- One of two posts that hold a gantry's cross beam against their front faces.
- Datum: front face, centreline, foot.
- Beam: 45 x 45 rail, centre 115 up. M4 slot nuts at ±15.5 across, 15.5 above and below its centre. A 4 mm dowel, 4 mm proud of the front face, locates it at 8 across, 115 up. A spare pair of M4 screw holes for it at ±15.5 across, 68 up.
- Gusset: stands against the back on the centreline, M4 threads at 20, 54, 88 and 122 up.
- Base plate: clearance for M5 at 6 behind the front face, ±15 across. Two 4 mm dowels, 6 mm proud, at 6 behind, ±6 across.
- Loads in a run-in: 160 N m fore and aft at the foot, shared with the gusset; 320 N sideways at the beam.
- Used indoors, 400 a year.

The beam's top edge comes at 137.5 mm, so the post is 138 mm high, and it is as wide as the beam, 45 mm. It is milled from 6061 plate.

I choose 12 mm thickness for the screws. M5 threads in the foot's edge keep 3.5 mm of metal each side, and the beam screws, sunk 5 mm from behind, still clamp through 7 mm. Sideways, 320 N at 115 mm is 37 N m, only 9 MPa in a 12 x 45 section. Fore and aft, the post alone would see about 150 MPa before allowing for its holes, so it leans on the gusset through four M4 screws.

Their heads sink 4.3 mm into the front face, because the beam lies flat over one of them.

In the foot, one dowel socket is 4.02 mm and locates; the other is 4.1 mm, so small spacing errors do not jam it. A pressed dowel at beam height sets the beam's level and carries its weight.

The part in OpenSCAD (millimetres):

```openscad
// Upright. Its front face lies at x = 0.

$fn = 96;

BEAM_UP = 115;  // beam centre above the base plate
EDGE = 0.5;  // edge breaks and lead-ins, large and small
LEAD = 0.3;
PITCH = [[2, 0.4], [2.5, 0.45], [3, 0.5], [4, 0.7], [5, 0.8]];  // ISO 261 coarse
CLEAR = [[2, 2.2], [2.5, 2.9], [3, 3.4], [4, 4.5], [5, 5.5]];  // ISO 273 medium, M2 fine
COUNTERBORE = [[2.5, 5], [4, 8], [5, 9.5]];
SEAT = 4.3;  // counterbore depths for M4: under a face that shows, and over a slot nut
DEEP_SEAT = 5;
DRILL_POINT = 118;
SLOT_Y = 15.5;
UPRIGHT_T = 12;
UPRIGHT_W = 45;
UPRIGHT_H = 138;
UPRIGHT_R = 4;
GUSSET_SCREW_Z = [for (k = [0:3]) 20 + 34 * k];
UPRIGHT_SCREW_Y = 15;
DOWEL_Y = 6;
DOWEL_D = 4;
DOWEL_DEEP = 7;
DOWEL_FIT = 0.02;
DOWEL_SOCKETS = [[-DOWEL_Y, DOWEL_D + DOWEL_FIT], [DOWEL_Y, 4.1]];  // y and diameter in the upright: one locates, the other clocks
RISER_THREAD = 9;
BEAM_SPARES = [for (side = [-1, 1]) [side * SLOT_Y, 68]];
BEAM_SCREWS = [for (a = [-1, 1], b = [-1, 1]) [a * SLOT_Y, BEAM_UP + b * SLOT_Y]];
DOWEL_IN = 8;
BEAM_DOWEL_Y = 8;
eps = 0.01;

function point_length(d) = d / 2 / tan(DRILL_POINT / 2);

// The tap drill goes two pitches further than the thread.
function core_depth(d, thread) = thread + 2 * lookup(d, PITCH);

// A blind hole down from z = 0, with the drill's point.
module drilled(d, depth) {
    rotate_extrude()
        polygon([
            [0, -depth - point_length(d)],
            [d / 2, -depth],
            [d / 2, eps],
            [0, eps]
        ]);
}

module tapped(d, thread) {
    drilled(d - lookup(d, PITCH), core_depth(d, thread));
    bored(d, thread);
}

module bored(d, depth) {
    translate([0, 0, -depth])
        cylinder(d = d, h = depth + eps);
}

module counterbored(d, seat, through) {
    bored(lookup(d, CLEAR), through + eps);
    bored(lookup(d, COUNTERBORE), seat);
}

// A 90 degree cone from d at the face down to small.
module sunk(d, small) {
    depth = (d - small) / 2;
    translate([0, 0, -depth - eps])
        cylinder(r1 = small / 2 - eps, r2 = d / 2 + eps, h = depth + 2 * eps);
}

module profile() {
    hull() {
        for (s = [-1, 1])
            translate([UPRIGHT_T - UPRIGHT_R, s * (UPRIGHT_W / 2 - UPRIGHT_R)])
                circle(r = UPRIGHT_R);
        polygon([
            [0, -UPRIGHT_W / 2 + EDGE],
            [EDGE, -UPRIGHT_W / 2],
            [EDGE, UPRIGHT_W / 2],
            [0, UPRIGHT_W / 2 - EDGE]
        ]);
    }
}

difference() {
    linear_extrude(height = UPRIGHT_H)
        profile();

    translate([0, BEAM_DOWEL_Y, BEAM_UP])
        rotate([0, -90, 0]) {
            drilled(DOWEL_D - DOWEL_FIT, DOWEL_IN + 1);
            sunk(DOWEL_D + 2 * LEAD, DOWEL_D - DOWEL_FIT);
        }

    for (z = GUSSET_SCREW_Z)
        translate([0, 0, z])
            rotate([0, -90, 0])
                counterbored(4, SEAT, UPRIGHT_T);

    for (p = concat(BEAM_SCREWS, BEAM_SPARES))
        translate([UPRIGHT_T, p[0], p[1]])
            rotate([0, 90, 0])
                counterbored(4, DEEP_SEAT, UPRIGHT_T);

    for (s = [-1, 1])
        translate([UPRIGHT_T / 2, s * UPRIGHT_SCREW_Y, 0])
            rotate([180, 0, 0])
                tapped(5, RISER_THREAD);

    for (socket = DOWEL_SOCKETS)
        translate([UPRIGHT_T / 2, socket[0], 0])
            rotate([180, 0, 0]) {
                drilled(socket[1], DOWEL_DEEP);
                sunk(socket[1] + 2 * LEAD, socket[1]);
            }
}
```
